- Job: carries one drive wheel of a waiter robot and brings it the motor's torque. 120 a year.
- Datum: the tyre's middle plane, outward positive, in mm.
- Motor coupling: bore 10, from -41 to -29, with an M4 set screw at -35.
- Bearings: two 6201 (12 x 32 x 10) side by side from -10 to +10; inner rings 18.4 outside. The axle goes in from the motor's side, through a retaining clip that leaves 22 clear.
- Spacer ring, bore 12.1: +10 to +14.
- Wheel hub, aluminium, bore 12: +14 to +30, with a keyway for a 4 x 4 x 10 key. The wheel must come off from outside; free room ends at +55.
- Loads: 430 N radial at the datum, 215 N sideways at the tread, 60 below the axis; torque 5.4 N m at peak.
- Mop water and floor dirt nearby.

The side force governs: 215 N at 60 mm is 12.9 N m, and the radial load adds 6.0 N m at the hub's inner face. On a 12 mm shaft that makes about 110 MPa, which C45 carries easily. I turn it in two chuckings and leave it bright. Bare C45 rusts in mop water and would seize the hub, so hub seat and thread are coated with waterproof grease before the wheel goes on, and whatever steel still shows is wiped with it afterwards.

A collar of 17 mm ends at -10. It bears on the inner ring, stays inside its 18.4 mm, and still passes the clip. Outside the hub the axle steps down to M10. Washer and lock nut then pull hub, spacer and both inner rings against that collar, so nothing can creep along the shaft. They need 13.4 mm beyond the hub, so the axle ends at +45.

The bearing seat is 12.01 mm for a light press. Beyond it the shaft drops to 11.97 mm, so that the hub slides on by hand. A milled keyway 2.5 mm deep takes the torque to the wheel, and a flat 0.8 mm deep gives the coupling's set screw a seat.

CAD program (build123d, mm):

```python
"""Axle, along z, which runs outward. The brief's datum, the tyre's middle plane, lies at z = WHEEL_Y = 240."""

from build123d import *

WHEEL_Y = 240
BEARING_BORE = 12
BEARING_W = 10
BEARING_YS = (WHEEL_Y - BEARING_W, WHEEL_Y)
SPACER_L = 4
HUB_Y = WHEEL_Y + BEARING_W + SPACER_L
HUB_L = 16
AXLE_START, AXLE_COLLAR_Y, AXLE_END = WHEEL_Y - 41, WHEEL_Y - 26, WHEEL_Y + 45
AXLE_END_D, AXLE_COLLAR, AXLE_FLAT, AXLE_PLAY, AXLE_THREAD = 10, 17, 0.8, 0.03, 10
KEYWAY_Y = HUB_Y + 7.5
KEYWAY_DEPTH = 2.5
COUPLING_HUB = 12
KEY_B = 4  # width
KEY_H = 4  # height
KEY_L = 10  # length over the round ends


def turned(points):
    """A solid of revolution about z, from (diameter, z)."""
    with BuildPart() as piece:
        with BuildSketch(Plane.XZ):
            Polygon(*[(d / 2, z) for d, z in points], align=None)
        revolve(axis=Axis.Z)
    return piece.part


AXLE_SEAT_END, AXLE_NECK_Y = BEARING_YS[1] + BEARING_W, HUB_Y + HUB_L - 1
AXLE_INNER = [(AXLE_END_D - 1, AXLE_START), (AXLE_END_D - 0.02, AXLE_START + 0.5), (AXLE_END_D - 0.02, AXLE_COLLAR_Y), (AXLE_COLLAR - 1, AXLE_COLLAR_Y), (AXLE_COLLAR, AXLE_COLLAR_Y + 0.5)]
AXLE_OUTER = [(AXLE_COLLAR, BEARING_YS[0]), (BEARING_BORE + 0.01, BEARING_YS[0]), (BEARING_BORE + 0.01, AXLE_SEAT_END), (BEARING_BORE - AXLE_PLAY, AXLE_SEAT_END + 1), (BEARING_BORE - AXLE_PLAY, AXLE_NECK_Y - 0.5), (BEARING_BORE - 1, AXLE_NECK_Y), (AXLE_THREAD, AXLE_NECK_Y), (AXLE_THREAD, AXLE_END - 1), (AXLE_THREAD - 2, AXLE_END)]
AXLE_RELIEF = (7.8, 3)  # diameter, width

with BuildPart() as axle:
    add(turned([(0, AXLE_START), *AXLE_INNER, *AXLE_OUTER, (0, AXLE_END)]))
    with BuildSketch(Plane.XY.offset(AXLE_NECK_Y)):
        Circle(AXLE_THREAD / 2 + 0.1)
        Circle(AXLE_RELIEF[0] / 2, mode=Mode.SUBTRACT)
    extrude(amount=AXLE_RELIEF[1], mode=Mode.SUBTRACT)
    with BuildSketch(Plane.YZ.offset(BEARING_BORE / 2 - KEYWAY_DEPTH)):
        with Locations((0, KEYWAY_Y)):
            SlotOverall(KEY_L, KEY_B, rotation=90)
    extrude(amount=KEY_H, mode=Mode.SUBTRACT)
    with Locations((AXLE_END_D / 2 - AXLE_FLAT, 0, AXLE_START)):  # for the coupling's set screw
        Box(2, AXLE_END_D, COUPLING_HUB + 1, align=(Align.MIN, Align.CENTER, Align.MIN), mode=Mode.SUBTRACT)

result = axle.part
```
